A force sensor's rim has to be clamped from behind in a miniature actuator's stainless housing. With the rim's rear face as datum, the housing's M7 x 0.35 thread starts 2.1 mm behind it on one side and runs 0.2 mm past it. The rim is 6.6 mm outside, and inside 5.7 mm the sensor is a bending diaphragm that must not be touched. Its 4.4 mm boss, with a 0.2 mm fillet at the foot, passes back through the clamp and ends 2.9 mm behind the datum, at the hand's bracket. When the actuator pulls, up to 90 N goes through the clamp. It is tightened from the rear, indoors, 1,500 times a year.

A threaded ring suits the room between boss and housing. I turn and thread it from 303 stainless bar, so it expands with the housing and needs no coating.

It is 2.1 mm long, level with the start of the thread, which keeps it 0.8 mm clear of the bracket. The 4.7 mm bore leaves 0.15 mm round the boss. At the front the bore opens to 5.7 mm for a depth of 0.15 mm, so the nut presses on the rim alone and clears diaphragm and fillet. The contact ring is about 8.7 mm², and 90 N adds at most some 10 MPa to the clamping pressure.

The boss stands in the middle, so an ordinary screwdriver cannot reach. A slot 1 mm wide and 0.4 mm deep runs across the rear face for a forked tubular key. It is milled in a collet tapped to suit, which spares the thread. Thread lock holds the setting.

CAD program (FreeCAD, mm):

```python
"""Ring nut. Clamps the sensor's rim, and clears its boss and diaphragm.
Origin at the centre of the nut's rear face, Z forward; the rim's rear face, the datum, is at z = 2.1."""

import FreeCAD as App
import Part
from FreeCAD import Vector

REAR_X = 0.3
END_PLAY = 0.15
REAR_STEP = 0.5
SENSOR_BORE = 5.7
BOSS_L = 2.9
RING_NUT_X = REAR_X + REAR_STEP
RING_NUT_D = 7
RING_NUT_BORE = 4.7
RING_NUT_SLOT = 1
RING_NUT_SLOT_L = 0.4
RING_NUT_L = BOSS_L - RING_NUT_X


def block(xs, ys, zs):
    """A box between two values on each axis."""
    size = [abs(b - a) for a, b in (xs, ys, zs)]
    return Part.makeBox(*size, Vector(min(xs), min(ys), min(zs)))


def turned(profile):
    """A round piece from its half section, as (diameter, z)."""
    points = [Vector(d / 2, 0, z) for d, z in profile]
    half = Part.Face(Part.makePolygon(points + points[:1]))
    return half.revolve(Vector(0, 0, 0), Vector(0, 0, 1), 360)


nut = turned([
    (RING_NUT_BORE, 0),
    (RING_NUT_D, 0),
    (RING_NUT_D, RING_NUT_L - END_PLAY),
    (RING_NUT_D - 2 * END_PLAY, RING_NUT_L),
    (SENSOR_BORE, RING_NUT_L),
    (SENSOR_BORE, RING_NUT_L - END_PLAY),
    (RING_NUT_BORE, RING_NUT_L - END_PLAY),
])
nut = nut.cut(block((-RING_NUT_D, RING_NUT_D), (-RING_NUT_SLOT / 2, RING_NUT_SLOT / 2), (0, RING_NUT_SLOT_L)))

result = nut
Part.show(result)
```
